A free-turning propeller sits on the nose of our foam toy airplane, and its pin needs a bearing in the foam. Datum is the front face of the foam nose, which is 7 mm wide there and widens quickly behind.

The steel pin is 1.5 mm across. Its head, 2.6 mm wide, faces forward 16.2 mm behind the datum. The propeller's collar, 3.4 mm across, ends 2.5 mm ahead of it. Your part fills the space between and must leave the pin free to turn and float a little. The foam socket is moulded to suit, and contact cement is allowed.

When the airplane noses over on grass, expect 1.3 N sideways at the blades, 6.2 mm ahead of the datum, and some pulling. It runs dry and gets dirty. 100,000 a year.

PA6 runs dry on steel, so the bearing is simply a moulded tube.

Foam is the weak partner, and length protects it. With 16 mm in the foam and 3.6 mm of diameter, 1.3 N at the blades presses on it with about 0.15 MPa at the worst end. A bush only 8 mm deep would reach almost 0.4 MPa and work loose. Three barbs, 4.5 mm across, taper toward the inner end: they slide in, then bite against a pull, with the cement between them.

The front stands 1.7 mm out of the nose, so the propeller rubs on nylon and not on foam. The whole length of 17.7 mm leaves the pin 1 mm of float. The bore is 1.62 mm at its waist and widens to both ends, because two core pins meet there. A hard blow far out on a blade, or a dive onto hard ground, may still loosen it.

CAD program (build123d, mm):

```python
"""Nose bush."""

import math
from build123d import *

def tan(degrees):
    return math.tan(math.radians(degrees))


SIDES = (1, -1)  # along the bore: toward the propeller, toward the inner end
HANG = (Align.CENTER, Align.CENTER, Align.MAX)
DRAFT = 0.7
BUSH_D, BUSH_OUT, BUSH_IN, BUSH_BORE = 3.6, 1.7, 16, 1.62  # the bore at its waist
BUSH_BARBS, BUSH_BARB_D, BUSH_BARB_L = (5, 9, 13), 4.5, 2.2  # they bite into the foam at these stations


def post(diameter, height):
    """A drafted boss from the present place, up or down."""
    tip = diameter / 2 - abs(height) * tan(DRAFT)
    radii, align = ((diameter / 2, tip), Align.MIN) if height > 0 else ((tip, diameter / 2), Align.MAX)
    return Cone(*radii, abs(height), align=(Align.CENTER, Align.CENTER, align))


def bush_bore(way, reach):
    """One half of the bush's bore, which widens from its waist toward that end."""
    waist = Plane((0, 0, (BUSH_OUT - BUSH_IN) / 2), z_dir=(0, 0, way))
    return Solid.make_cone(BUSH_BORE / 2, BUSH_BORE / 2 + reach * tan(0.55), reach, waist)


with BuildPart() as bush:
    post(BUSH_D, BUSH_OUT)
    post(BUSH_D, -BUSH_IN)
    with Locations(*[(0, 0, -y) for y in BUSH_BARBS]):
        Cone(BUSH_D / 2 - 0.3, BUSH_BARB_D / 2, BUSH_BARB_L, align=HANG)
    add([bush_bore(way, BUSH_IN) for way in SIDES], mode=Mode.SUBTRACT)

result = bush.part
```
